Outer half of a turning hand-strap mount on a tablet case. Datum: turning axis, z out of the case, zero on the tablet's back.

- It turns in a ring with a 99 mm bore, flush with its top at z 8.5, above a ledge whose top is at z 5.15.
- A retainer below, its face at z 3.0, is fixed to it by four 2 mm thread-forming screws at (±31, ±28), whose tips reach z 7.0. The retainer has a free 4 mm hole at (14, 0).
- The strap, 38 wide and 2.4 thick, crosses the face. It goes down at the left to an eye on a 3 x 45 pin at x -26, z 4.0, and at the right folds round a second such pin at x 36.65, z 5.7. Both pins lie along y. The retainer keeps their ends in from below, with a groove 0.6 deep in its face for the left pin and two posts up to z 4.1 under the right one.
- The strap pulls outward with 150 N, half at each end.

The face and rim show, and must be clean. 30,000 a year.

Polycarbonate, injection moulded, gives a stiff plate with a clean face. The gate sits on a small pip underneath, over the retainer's free hole, so neither face nor rim bears its mark.

The plate is 2.2 mm thick. Its skirt, 98.4 across, leaves 0.3 mm in the bore and stops 0.15 above the ledge. Four 5 mm bosses reach down to z 3.0 and butt on the retainer, so the screws can't change that gap. Their 1.7 mm pilot holes give 4 mm of thread for 38 N a screw.

The strap's slots are 40 long. Under the strap their inner edges are full rounds of 1.1 mm radius, which spare the fabric, and the right slot runs in to x 30.4 to take the fold. Cradles hold the ends of both pins.

Two ribs along the cradles, 2.8 deep, and shallower ones across stiffen the plate between the slots.

The model, in CadQuery:

```python
"""Disc."""

import cadquery as cq
from math import acos, copysign, cos, degrees, radians, sin, sqrt, tan

DRAFT = 1
PLAY = 0.3
GAP = 0.1
ROOT_R = 0.5
LEAD = 0.6
RING_BORE_R = 49.5
DISC_Z = 8.5
LEDGE_Z = 3.15
LEDGE_TOP = 5.15
RUN, END_PLAY = 0.3, 0.15  # radial play, and axial play on each side of the ledge
DISC_R = RING_BORE_R - RUN
DISC_T, SKIRT_T, SKIRT_Z = 2.2, 1.4, LEDGE_TOP + END_PLAY
DISC_UNDER, EDGE_Z = DISC_Z - DISC_T, DISC_Z - DISC_T / 2
SLOT_X, SLOT_END_X, SLOT_MID_X, SLOT_L = 39.8, 43.2, 45.4, 40
STAY_T, STAY_L, STAY_Z, STAY_H, STAY_XS = 1.3, 72, 3.5, 1.8, (8, 20)  # ribs under the disc
PIP_X = sum(STAY_XS) / 2
PIP_D = 2
RETAINER_TOP = LEDGE_Z - END_PLAY
SCREW_X = 31
SCREW_Y = 28
BOSS_D, BOSS_ROOT_R, PILOT_D, PILOT_END = 5, 0.8, 1.7, 7.5
PIN_D = 3
PIN_L = 45
CRADLE_L = 4.5
STRAP_W = 38
LAYER = 0.8
TAPE_T = 0.4
STRAP_T = 2 * (LAYER + TAPE_T)
PASSAGE_W = STRAP_W + 2 * PLAY
FOLD_END_X = 42.8
HOOK_T = 1.5
EYE_PIN_X, FOLD_PIN_Z = -26, 5.7  # one pin holds the strap's eye, and the strap folds back round the other
SPAN_Z = DISC_Z + GAP + STRAP_T / 2
TONGUE_Z, FOLD_Z = SPAN_Z + 2 * LAYER + HOOK_T, FOLD_PIN_Z - (PIN_D + STRAP_T) / 2
FOLD_R, WRAP_R = (TONGUE_Z - FOLD_Z) / 2, SPAN_Z - EDGE_Z
FOLD_X = FOLD_END_X - STRAP_T / 2 - FOLD_R
RISE = degrees(acos(1 - (SPAN_Z - FOLD_Z) / (FOLD_R + WRAP_R)))
EDGE_XS = (DISC_T / 2 - SLOT_X, FOLD_X - (FOLD_R + WRAP_R) * sin(radians(RISE)))  # the disc's round edges under the span
PINS = ((EYE_PIN_X, DISC_UNDER - LAYER - PIN_D / 2), (FOLD_X, FOLD_PIN_Z))
SIDES = (1, -1)
SCREWS = [(sx * SCREW_X, sy * SCREW_Y) for sx in SIDES for sy in SIDES]
UNDERSIDE = cq.Plane(origin=(0, 0, DISC_UNDER), xDir=(1, 0, 0), normal=(0, 0, -1))  # facing down


def blocks(places, width, height, z1):
    """A drafted block at each place, of this size at the disc's underside, down to z1."""
    return (
        cq.Workplane(UNDERSIDE)
        .pushPoints(places)
        .rect(width, height)
        .extrude(DISC_UNDER - z1, taper=DRAFT / 2)
    )


disc = (
    cq.Workplane("XY", origin=(0, 0, SKIRT_Z))
    .circle(DISC_R)
    .extrude(DISC_Z - SKIRT_Z, taper=DRAFT)
    .faces(">Z")
    .edges()
    .fillet(PLAY)
)
recess = (
    cq.Workplane("XY", origin=(0, 0, SKIRT_Z))
    .circle(DISC_R - SKIRT_T)
    .extrude(DISC_UNDER - SKIRT_Z, taper=DRAFT)
    .faces(">Z")
    .edges()
    .fillet(ROOT_R / 2)
)
disc = disc.cut(recess)

# Strap slots
slot = (
    cq.Workplane("XY", origin=(0, 0, DISC_UNDER))
    .moveTo(SLOT_END_X, -SLOT_L / 2)
    .threePointArc((SLOT_MID_X, 0), (SLOT_END_X, SLOT_L / 2))
    .lineTo(SLOT_X, SLOT_L / 2)
    .lineTo(SLOT_X, -SLOT_L / 2)
    .close()
    .extrude(DISC_T)
)
disc = disc.cut(slot).cut(slot.mirror("YZ"))

# Under the strap each slot runs in to a full round; the right one is wide enough for the fold
for x in EDGE_XS:
    end = copysign(SLOT_X, x)
    passage = cq.Workplane("XY", origin=((x + end) / 2, 0, EDGE_Z)).box(abs(end - x), PASSAGE_W, DISC_T)
    edge = (
        cq.Workplane("XZ", origin=(x, PASSAGE_W / 2, EDGE_Z))
        .moveTo(0, DISC_T / 2)
        .threePointArc((copysign(DISC_T / 2, x), 0), (0, -DISC_T / 2))
        .close()
        .extrude(PASSAGE_W)
    )
    disc = disc.cut(passage).union(edge)

# Screw bosses and pin cradles; they butt on the retainer and so fix the end play
seat_w, seat_l = PIN_D + 2 * GAP, PIN_L + 2 * PLAY
stay_y, cradle_y = (seat_l + STAY_T) / 2, (seat_l - CRADLE_L) / 2 + STAY_T
boss_draft = radians(DRAFT / 2)
boss_end_r = BOSS_D / 2 - (DISC_UNDER - RETAINER_TOP) * tan(boss_draft)
boss = (
    cq.Workplane("XZ")
    .polyline([
        (0, DISC_UNDER),
        (BOSS_D / 2, DISC_UNDER),
        (boss_end_r + LEAD * sin(boss_draft), RETAINER_TOP + LEAD * cos(boss_draft)),
        (boss_end_r - LEAD, RETAINER_TOP),
        (0, RETAINER_TOP),
    ])
    .close()
    .revolve(360, (0, 0, 0), (0, 1, 0))
)
for x, y in SCREWS:
    disc = disc.union(boss.translate((x, y, 0)))
disc = (
    disc.edges()
    .filter(lambda e: e.geomType() == "CIRCLE" and e.radius() < BOSS_D and abs(e.Center().z - DISC_UNDER) < 1e-3)
    .fillet(BOSS_ROOT_R)
)
disc = disc.union(
    blocks([(x, s * cradle_y) for x, _ in PINS for s in SIDES], seat_w + 2 * STAY_T, CRADLE_L, RETAINER_TOP)
)

# Deep ribs along the cradles, clear of the retainer; low ones across, and from the bosses to the skirt
disc = disc.union(blocks([(0, s * stay_y) for s in SIDES], STAY_L, STAY_T, STAY_Z))
disc = disc.union(blocks([(x, 0) for x in STAY_XS], STAY_T, 2 * stay_y, DISC_UNDER - STAY_H))
rib_end = sqrt((DISC_R - SKIRT_T * 2 / 3) ** 2 - SCREW_Y ** 2)
ribs = (
    cq.Workplane(UNDERSIDE)
    .rarray(SCREW_X + rib_end, 2 * SCREW_Y, 2, 2)
    .rect(rib_end - SCREW_X, STAY_T)
    .extrude(DISC_UNDER - SKIRT_Z - GAP)
)
disc = disc.union(ribs)

# The gate's pip, clear of the strap and of all that the rotor runs on
pip = (
    cq.Workplane(UNDERSIDE)
    .moveTo(PIP_X, 0)
    .circle(PIP_D / 2)
    .extrude(DISC_UNDER - RETAINER_TOP, taper=DRAFT)
)
disc = disc.union(pip)

# Pin seats and pilot holes
seats = (
    cq.Workplane("XZ", origin=(0, seat_l / 2, 0))
    .pushPoints([(x, max(z + seat_w / 2, DISC_UNDER) - seat_w) for x, z in PINS])
    .slot2D(2 * seat_w, seat_w, 90)
    .extrude(seat_l)
)
pilots = (
    cq.Workplane("XY", origin=(0, 0, RETAINER_TOP))
    .pushPoints(SCREWS)
    .circle(PILOT_D / 2)
    .extrude(PILOT_END - RETAINER_TOP)
)
result = disc.cut(seats).cut(pilots)
```
